- Needed: 100,000 a year, one for each small toy gearbox.
- It passes a motor's torque to the first gear wheel: 2,900 rpm at 0.59 mN m, 3.2 mN m at stall, either of them starting suddenly.
- Datum: the motor's mounting face, z along the shaft.
- Shaft: plain steel, 2.0 across, ending at z = 11.8. The part must grip it without a flat or key.
- Motor boss: 6.15 across, up to z = 1.6.
- Two screw heads, 4 across, stand 6.2 from the shaft's axis, up to z = 2.9.
- Wheel: nylon, 32 teeth, module 0.5, 20°, profile shift −0.3, axis 10.0 away, teeth from z = 3.5 to 5.9.
- Ratio 4:1. Light grease, indoor use.

A 4:1 ratio on a 32-tooth wheel means 8 teeth of module 0.5. A profile shift of +0.3 thickens their roots and balances the wheel's −0.3, so the centres stay at 10.0. Acetal runs well on nylon and moulds to small teeth, so the pinion is injection moulded in it.

The shaft is plain, so grip comes from a 1.95 bore pressed onto 2.0. Under the tooth gaps only 0.55 of wall is left, which could split as the shaft enters. A hub 5.4 across and 1.2 long takes that first push, with a 0.3 chamfer at its mouth.

The hub starts at z = 1.8, clear of the motor's boss by 0.2. It ends at 3.0, because at that diameter it would strike the wheel's teeth, which start at 3.5. The pinion's teeth start there, 0.5 before the wheel's, so they cover its full width even if the pinion isn't pressed quite home. They end at 7.3.

The model, in build123d:

```python
"""Motor pinion. Its z = 0 lies 5.4 behind the motor's mounting face; take 5.4 off each z here to get the brief's."""

import math
from build123d import *

LEAD = 0.3  # lead-in of the bore
MODULE, SHIFT, BACKLASH = 0.5, 0.3, 0.1
MOTOR_TEETH = 8
PIN_PRESS = 1.95
CASE_END = 22
PINION_X = (8.4, 12.7)
PINION_HUB_D = 5.4
PINION_HUB_X = 7.2


def polar(r, angle, about=(0, 0)):
    return about[0] + r * math.cos(math.radians(angle)), about[1] + r * math.sin(math.radians(angle))


def stud(u, v, d, z0, z1, draft=0):
    """A round boss or hole, d across at z0; it widens toward z1 by the draft."""
    place, length = Plane((u, v, z0), x_dir=(0.6, 0.8, 0), z_dir=(0, 0, z1 - z0)), abs(z1 - z0)
    return Solid.make_cone(d / 2, d / 2 + length * math.tan(math.radians(draft)), length, place) if draft else Solid.make_cylinder(d / 2, length, place)


def lead_in(u, v, d, z, way, size=LEAD):
    """The chamfer at the mouth of a bore that runs from z up (1) or down (-1)."""
    return stud(u, v, d + 2 * size, z, z + way * (size + 0.1), -45)


def gear_outline(teeth, shift):
    """Involute teeth of 20 degrees; the first one points along x."""
    pitch, pressure = MODULE * teeth / 2, math.radians(20)
    base, tip, root = pitch * math.cos(pressure), pitch + MODULE * (0.95 + shift), pitch + MODULE * (shift - 1.25)
    involute = lambda angle: math.tan(angle) - angle
    at_pitch = (MODULE * (math.pi / 2 + 2 * shift * math.tan(pressure)) - BACKLASH / 2) / (2 * pitch)
    half = lambda r: math.degrees(at_pitch + involute(pressure) - involute(math.acos(min(base / r, 1))))
    radii, edges = [max(root, base), (max(root, base) + tip) / 2, tip], []
    for k in range(teeth):
        a, b = 360 * k / teeth, 360 * (k + 1) / teeth
        up, down = [polar(r, a - half(r)) for r in radii], [polar(r, a + half(r)) for r in radii[::-1]]
        floor = [down[-1], *([polar(root, a + half(root)), polar(root, b - half(root))] if root < base else []), polar(radii[0], b - half(radii[0]))]
        edges += [Edge.make_three_point_arc(*up), Edge.make_line(up[-1], down[0]), Edge.make_three_point_arc(*down)]
        edges += [Edge.make_line(p, q) for p, q in zip(floor, floor[1:])]
    return Face(Wire(edges))


with BuildPart() as pinion:
    with BuildSketch(Plane.XY.offset(PINION_X[0])):
        add(gear_outline(MOTOR_TEETH, SHIFT))
    extrude(amount=PINION_X[1] - PINION_X[0])
    add(stud(0, 0, PINION_HUB_D, PINION_HUB_X, PINION_X[0]))
    add([stud(0, 0, PIN_PRESS, 0, CASE_END), lead_in(0, 0, PIN_PRESS, PINION_HUB_X, 1)], mode=Mode.SUBTRACT)

result = pinion.part
```
